Thirty steel balls of 20 mm run on a 222 mm circle, 12 degrees apart. Neighbours that touch would rub against each other, so one separator goes into each gap.

Requirements:
- The gap between two balls is 3.2 mm on the line through their centres.
- The groove around them is a pointed arch, 20.3 mm from point to point.
- The separator's middle lies on the chord, 0.6 mm inside the ball circle.
- It must not tip over or jam in the groove, and must leave the balls free to roll.
- It enters through a 24 mm round hole.
- It runs in grease from -40 to +60 °C, at a few turns a day.
- 150,000 a year.

At 150,000 a year this is a moulded part, and PA6 runs well on greased steel.

It is a ring 9 mm long with a cup at each end. The cups have a radius of 10.15 mm, so each ball has 0.15 mm of play. The 12.6 mm bore removes the thin middle and gives a fairly even wall of about 3 mm.

The outside is 18.8 mm. On the chord this leaves 0.12 mm to the bottom of the inner groove. Across its corners the ring measures 20.7 mm, more than the groove's 20.3, which keeps it from turning over.

Draft of 1 degree runs both ways from the middle, where the mould parts. The gate sits on a flat 0.7 mm deep, so its stub keeps off the raceway. Across this flat the corners measure only 20.1 mm, so tipping that way is to be tested.

The part in build123d (millimetres):

```python
"""Spacer. A ring that is cupped for a ball at each end, with draft from its middle."""

import math
from build123d import *

DRAFT = 1
RACE_D = 222
BALL_D = 20
BALLS = 30
BALL_STEP = 360 / BALLS
SPACER_D, SPACER_BORE, SPACER_L, SPACER_PLAY = 18.8, 12.6, 9, 0.15  # too wide across corners to tip in the raceway
GATE_FLAT = 0.7  # keeps the stub of the spacer's gate off the raceway


def half_section(*points):
    """The face that is revolved about z, through (radius, z) or (radius, z, corner radius)."""
    with BuildSketch(Plane.XZ) as half:
        with BuildLine():
            Polyline([p[:2] for p in points], close=True)
        make_face()
        for r, z, corner in (p for p in points if len(p) == 3):
            fillet(half.vertices().sort_by_distance((r, z, 0))[0], corner)
    return half.sketch


half, lean = SPACER_L / 2, SPACER_L / 2 * math.tan(math.radians(DRAFT))
inner, outer = SPACER_BORE / 2, SPACER_D / 2
with BuildPart() as spacer:
    revolve(half_section((inner, 0), (inner + lean, -half), (outer - lean, -half), (outer, 0), (outer - lean, half), (inner + lean, half)))
    with Locations([(0, 0, way * RACE_D / 2 * math.sin(math.radians(BALL_STEP / 2))) for way in (1, -1)]):
        Sphere(BALL_D / 2 + SPACER_PLAY, mode=Mode.SUBTRACT)
    for tilt in (DRAFT, -DRAFT):
        split(bisect_by=Plane(Pos(Y=outer - GATE_FLAT) * Rot(X=90 + tilt)))

result = spacer.part
```
